- Holds wires and two plugs still inside a robot's hollow forearm.
- Datum: one M6 thread in the floor of a cable channel; distances run from it toward the elbow.
- At 110 mm: tie point for the main bundle, on the centreline.
- At 50 mm: two 14-pole in-line plugs, 11.5 mm either side of the centreline, below the floor's plane.
- At 18 mm: tie point for one 5 mm lead, above it.
- The channel is 36 mm wide and 12 mm deep under its cover. Farther back the forearm's skin leaves at least 5 mm above the floor's plane.
- Before the cover goes on, the channel is open from above to 108 mm beyond the datum. Toward the elbow its floor ends 10 mm from the datum; there an opening 46 mm wide begins, which reaches to 57 mm from the datum. The part goes in there and is slid to its place.
- Load: the weight and shaking of the wires, and the twist of the main bundle: the forearm turns up to 190° either way against the bundle's next tie, 488 mm of wire away.
- Dry and closed; 1,500 a year.

Only one thread is available and the farthest tie lies 110 mm away, so this is a small cantilever. The load is a few wires. A flat strip of 3 mm S235 is stiff enough and fits under the skin, where 5 mm is free. The bundle's twist acts about the strip's length, not about the screw; even 0.5 N m would turn the far tie point by only half a degree.

I laser cut it as one outline without bends:

- a foot 18 mm wide with a 6.6 mm hole for the screw;
- a stem 10 mm wide, which an ordinary cable tie can wrap at both tie points;
- a crossbar 30 mm wide, one arm for each plug.

The strip is 125 mm long. It is laid flat into channel and opening, which together are 165 mm long, and slides back under the skin. The crossbar passes the 36 mm channel with 3 mm on each side.

One screw alone does not key the plate against turning; its clamping has to do that, which I accept for so light a load. The edges are tumbled so that they cannot cut insulation, then the plate is zinc plated.

The model, in CadQuery:

```python
"""Cable plate. Its underside, on the channel's floor, is z = 0. The screw's hole, over the brief's datum, lies at y = 578, and y falls toward the elbow."""

import cadquery as cq

CLEAR = {3: 3.4, 4: 4.5, 5: 5.5, 6: 6.6, 8: 9, 10: 11}


def both_sides(half):
    """An outline that is symmetric about its second axis, from its plus half."""
    return half + [(-u, v, r) for u, v, r in reversed(half)]


CABLE_PLATE_SCREW = (0, 578)
t = 3
points = both_sides([(5, 462, 2), (5, 524, 2), (15, 524, 3), (15, 536, 3), (5, 536, 2), (5, 566, 0), (9, 570, 2), (9, 587, 3)])

piece = cq.Workplane("XY").polyline([(u, v) for u, v, r in points]).close().extrude(t)

for radius in (2, 3):
    corners = [(u, v) for u, v, r in points if r == radius]
    piece = (
        piece.edges("|Z")
        .filter(lambda e: (round(e.Center().x, 3), round(e.Center().y, 3)) in corners)
        .fillet(radius)
    )

result = (
    piece.faces(">Z")
    .workplane(origin=(*CABLE_PLATE_SCREW, t))
    .hole(CLEAR[6])
)
```
